Two of these plates form the sides of a welded box mast that carries a robot's camera head; 100 a year. Measure from the rear upper edge of the mast's foot, a plate 120 long and 100 wide. The head's mounting plate, 100 wide, has its underside 241 mm higher and reaches from 166 to 262 forward. Sheets of 3 mm close the box in front and behind and follow the sides' edges; the front one starts 72 above the foot, and the cables enter below it. The body's cover surrounds the mast with an opening from -2 to 122 forward, whose rim rises to 93 at the front. The head and its neck weigh 6.5 kg, centred about 353 above the foot, and kerbs stop the robot with 8 g. It stands in the rain.

The mast has to leave the cover's opening upright and then reach forward. So the side is a bent strip in outline: vertical over the foot's whole length, then leaning forward at about 45 degrees up to the mounting plate. The front edge turns at 93, just where the opening's rim ends; the rear edge turns at 83.

The leaning part is the weakest, about 75 mm across at the bend. In a kerb stop the head pulls with 6.5 × 8 × 9.81 = 510 N, some 260 mm above the bend: 133 N m. Two sides of 3 mm alone take that at 24 MPa, which leaves room for the softening beside the welds.

Aluminium 5052 welds well and stands the rain once painted. The plate is laser cut and stays flat, so one outline serves both sides. Both bends have rounded corners, 3 mm in front and 6 behind, to match the folds of the sheets that are welded there.

CAD program (FreeCAD, mm):

```python
"""Mast side, drawn lying flat: x runs forward and y up. The rear upper edge of the mast's foot lies at (-352, 318)."""

import math
import FreeCAD as App
import Part
from FreeCAD import Vector

PLATE_Z = 298
PLATE_T = 10
PLATE_TOP = PLATE_Z + PLATE_T
MAST_T = 3
MAST_KNEE = (-352, 401)
MAST_SLOPE = 43.5
MAST_FRONT = [(-232, 411), (-92, 559)]
MAST_FOOT_T = 10


def prism(corners, start, end):
    """A solid through corners (x, y), or (x, y, radius) where they are rounded."""
    points = [Vector(c[0], c[1], start) for c in corners]
    solid = Part.Face(Part.makePolygon(points + points[:1])).extrude(Vector(0, 0, end - start))
    for x, y, radius in (c for c in corners if len(c) > 2 and c[2]):
        middle = Vector(x, y, (start + end) / 2)
        solid = solid.makeFillet(radius, [e for e in solid.Edges if e.CenterOfMass.distanceToPoint(middle) < 0.001])
    return solid


MAST_HEEL = (MAST_KNEE[0], PLATE_TOP + MAST_FOOT_T)
MAST_NAPE = (MAST_KNEE[0] + (MAST_FRONT[1][1] - MAST_KNEE[1]) / math.tan(math.radians(MAST_SLOPE)), MAST_FRONT[1][1])

side = prism([MAST_HEEL, (MAST_FRONT[0][0], MAST_HEEL[1]), (*MAST_FRONT[0], MAST_T), MAST_FRONT[1], MAST_NAPE,
              (*MAST_KNEE, 2 * MAST_T)], 0, MAST_T)

result = side
Part.show(result)
```
